Loads of up to 5 kg travel under our drone on a carrier that hangs from four 5 mm posts, and the aircraft also stands on it. Design that carrier.

The posts have M3 threads in their lower ends and stand at (±48.8, ±48.8) mm from the aircraft's centre. The crews use 20 mm webbing straps, running across the aircraft. In the hardest pull-up the load weighs 165 N.

The lower propellers turn just above its level. They sweep circles of 127 mm radius round (±169, ±169), and neither carrier nor load may come within 25 mm of them. The underside meets concrete, boards and truck beds, so nothing hard may stick out below. Plan on 1,000 a year.

A flat plate does it all: 110 x 118 x 3 mm with 5 mm corners, routed from phenolic laminate with carbon cloth. Its corners stay 34 mm outside the propellers' circles, and the outline shows the crew how far a load may reach.

I take the load as a line across the middle, between posts 97.6 mm apart: 165 x 97.6 / 4 = 4,030 N mm. Over a width of 110 mm that gives 4,030 / (110 x 3² / 6) = 24 MPa, so 3 mm is enough without ribs.

The screws enter from below in 90 degree countersinks, which keeps the underside flush for standing. Four slots, 25 x 5.5 mm, take the straps with room to thread them. They lie at (±43, ±26), between the posts, and leave a 9 mm strip outside for the strap to pull on.

The part in build123d (millimetres):

```python
"""Tray."""

import math
from build123d import *

PLATE_T = 3
M3_CLEAR = 3.2
M3_SINK = 6.72
CORNERS = {"front left": (1, -1), "rear left": (1, 1), "rear right": (-1, 1), "front right": (-1, -1)}
POST_R = 69
TRAY_W, TRAY_L, TRAY_R = 110, 118, 5
STRAP_SLOT, STRAP_AT = (25, 5.5), (43, 26)


def on_arm(along, aside, corner=(1, 1)):
    """x and y of a place on an arm; aside counts toward the flank of the aircraft."""
    return corner[0] * (along + aside) / math.sqrt(2), corner[1] * (along - aside) / math.sqrt(2)


def four(x, y):
    return [(sx * x, sy * y) for sx, sy in CORNERS.values()]


POSTS = four(*on_arm(POST_R, 0))

with BuildPart() as tray:
    with BuildSketch():
        RectangleRounded(TRAY_W, TRAY_L, TRAY_R)
        with Locations(*four(*STRAP_AT)):
            SlotOverall(*STRAP_SLOT, rotation=90, mode=Mode.SUBTRACT)
    extrude(amount=PLATE_T)
    with Locations(Rot(180, 0, 0)), Locations(*POSTS):
        CounterSinkHole(M3_CLEAR / 2, M3_SINK / 2, counter_sink_angle=90)

result = tray.part
```
